This cover closes the rear of a servo motor over its encoder and brings out the encoder lead. Measure z rearward from the rear shield's face, and x, y from the shaft's axis.

The shield offers a 72.96 mm spigot, 4.5 high, with an O-ring in it, and four M3 threads at (35, 22) and every quarter turn. The encoder is 48 mm across and reaches z = 19.5; its cores loop round it to a radius of 33.7. The body in front is two crossed bars, 80 by 52, with a 79.2 circle, and M6 screws and their key must pass along its corners.

The lead, 5.5 mm thick, leaves forward at x = -14, y = 45.5. It has five 0.8 mm cores and a crimped ferrule of 7.6 by 3, set in resin to take its pull. A rubber grommet on the lead, 1.5 mm thick where it stands in the cover's front wall, is moulded to fill the opening there and dams the resin. Stay within z = 45 and 60 mm of the axis. IP65; 30,000 a year.

I continue the body's section, so the corners stay open for the M6 screws. Die-cast A380 gives the shell, the screw holes and the lead's exit in one shot. Only the O-ring's bore, 73 H8 and 4.8 mm deep, is machined.

The room is 72 mm wide at the rim and 21 mm deep, which leaves 1.5 mm over the encoder. The end wall is 2.5 mm, so the cover is 23.5 mm long. The screw holes taper from 4.4 to 3.4 mm and need no drilling.

The lead leaves through a hood 11.5 mm wide that rises to y = 51. Its cup opens upward, so the resin can be poured, and a slide in the die forms it. The front gate is 6.6 mm wide: the lead drops in, but the ferrule can't pull through. The lead's grommet fills the gate, 0.25 mm oversize on each side, before the resin is poured. The cores reach the room by a passage that starts 5.4 mm from the rim, so the O-ring's bore stays whole.

The part in CadQuery (millimetres):

```python
"""Encoder cover."""

import math
import cadquery as cq

FRAME = 80
LENGTH = 178
BAR = 52  # the body's section is a cross of two such bars
CORNER_D = 79.2  # across the relieved corners, which clear the heads of M6 mounting screws
EDGE_R, ROOT_R = 2.5, 1
COVER_AT = 154.5
TIE_OUT, TIE_SIDE = 35, 22  # screws stand in the lobes of the cross, like a pinwheel
TIES = [(-TIE_OUT, TIE_SIDE), (-TIE_SIDE, -TIE_OUT), (TIE_OUT, -TIE_SIDE), (TIE_SIDE, TIE_OUT)]
COVER_TIES = [(x, -y) for x, y in TIES]
NOTCH_W = 9
CORNER_NOTCH_R = 4.2
DRAFT, CORE_DRAFT = 1, 2
BREAK = 0.3
M3_CLEAR = 3.4
COVER_BORE = 73
COVER_H = LENGTH - COVER_AT
COVER_EDGE_R, COVER_NOTCH_FLOOR = 2, 19
COVER_WALL, COVER_ROOM_D, COVER_BORE_L = 2.5, 72, 4.8
COVER_CORE_D, COVER_CORE_DEPTH = 5, 19
HOOD_X, HOOD_W, HOOD_TOP, HOOD_L, HOOD_R = -14, 11.5, 51, 10, 2.5
HOOD_ROOT, HOOD_FLOOR, HOOD_ROOM, HOOD_GATE_W = 36.5, 41, (8, 6.6), 6.6  # a cup that is filled with resin
PASSAGE, PASSAGE_Z, PASSAGE_L = (5.8, 2.7), 6.75, 11
SIGNAL_LEAD_Y = 45.5


def rounded_rect(width, height, radius):
    return cq.Sketch().rect(width, height).vertices().fillet(radius)


def body_outline():
    """The cross with relieved corners that runs from the flange to the cover."""
    return (
        cq.Sketch()
        .circle(CORNER_D / 2)
        .rect(FRAME, BAR)
        .rect(BAR, FRAME)
        .clean()
        .reset()
        .vertices()
        .filter(lambda v: math.hypot(v.X, v.Y) > FRAME / 2 + 1)
        .fillet(EDGE_R)
        .reset()
        .vertices()
        .filter(lambda v: math.hypot(v.X, v.Y) < FRAME / 2)
        .fillet(ROOT_R)
        .reset()
    )


def corner_notches(spots):
    """Open pockets for screw heads, which take the tips off four lobes."""
    size = 2 * NOTCH_W
    shift = size / 2 - CORNER_NOTCH_R
    centres = [(x + math.copysign(shift, x), y + math.copysign(shift, y)) for x, y in spots]
    return cq.Sketch().push(centres).rect(size, size).reset().vertices().fillet(CORNER_NOTCH_R).reset()


COVER_SEAT = [(COVER_BORE / 2 + BREAK, 0), (COVER_BORE / 2, 1), (COVER_BORE / 2, COVER_BORE_L)]


def cover_room():
    return (
        cq.Workplane("XY")
        .circle(COVER_ROOM_D / 2)
        .extrude(COVER_H - COVER_WALL, taper=1.5 * DRAFT)
        .edges(">Z")
        .fillet(ROOT_R)
    )


def hood_cup(top):
    """The hollow of the hood, open upward, with the passage down into the cover behind the O-ring's land."""
    cup = cq.Workplane("XY")
    for size, z, reach in ((HOOD_ROOM, HOOD_L / 2, HOOD_FLOOR - top), (PASSAGE, PASSAGE_Z, PASSAGE_L)):
        end = [side - 2 * reach * math.tan(math.radians(DRAFT)) for side in size]
        cup = cup.add(
            cq.Workplane("XZ", origin=(HOOD_X, HOOD_FLOOR, z))
            .placeSketch(
                rounded_rect(*size, 0.5),
                rounded_rect(*end, 0.5).moved(cq.Location(cq.Vector(0, 0, reach))),
            )
            .loft()
        )
    return cup.combine()


def hood_gate(top):
    """The notch in the hood's front wall, into which the lead drops."""
    half = HOOD_GATE_W / 2
    rise = top - SIGNAL_LEAD_Y
    flare = rise * math.tan(math.radians(DRAFT))
    return (
        cq.Workplane("XY", origin=(HOOD_X, SIGNAL_LEAD_Y, 0))
        .moveTo(-half, 0)
        .threePointArc((0, -half), (half, 0))
        .lineTo(half + flare, rise)
        .lineTo(-half - flare, rise)
        .close()
        .extrude(HOOD_L / 2)
    )


def encoder_cover_casting():
    hood = (
        cq.Workplane("XY", origin=(HOOD_X, (HOOD_TOP + HOOD_ROOT) / 2, 0))
        .placeSketch(rounded_rect(HOOD_W, HOOD_TOP - HOOD_ROOT, HOOD_R))
        .extrude(HOOD_L, taper=DRAFT)
        .edges(">Z")
        .fillet(COVER_EDGE_R)
    )
    notches = (
        cq.Workplane("XY", origin=(0, 0, COVER_H))
        .placeSketch(corner_notches(COVER_TIES))
        .extrude(COVER_NOTCH_FLOOR - COVER_H, taper=CORE_DRAFT)
    )
    casting = (
        cq.Workplane("XY")
        .placeSketch(body_outline())
        .extrude(COVER_H, taper=DRAFT)
        .edges(">Z")
        .fillet(COVER_EDGE_R)
        .union(hood)
        .cut(notches)
    )
    # Room, cored lobes and the hood's cup
    cores = cq.Workplane("XY").pushPoints(TIES).circle(COVER_CORE_D / 2).extrude(COVER_CORE_DEPTH, taper=CORE_DRAFT)
    screw_holes = (
        cq.Workplane("XY")
        .pushPoints(COVER_TIES)
        .circle((M3_CLEAR + 1) / 2)
        .extrude(COVER_NOTCH_FLOOR, taper=1.5 * DRAFT)
    )
    return (
        casting.cut(cover_room())
        .cut(cores)
        .cut(screw_holes)
        .cut(hood_cup(HOOD_TOP + 1))
        .cut(hood_gate(HOOD_TOP + 1))
    )


seat = (
    cq.Workplane("XZ")
    .polyline([(0, 0), *COVER_SEAT, (0, COVER_BORE_L)])
    .close()
    .revolve(360, (0, 0, 0), (0, 1, 0))
)
cover = encoder_cover_casting().cut(seat)

result = cover
```
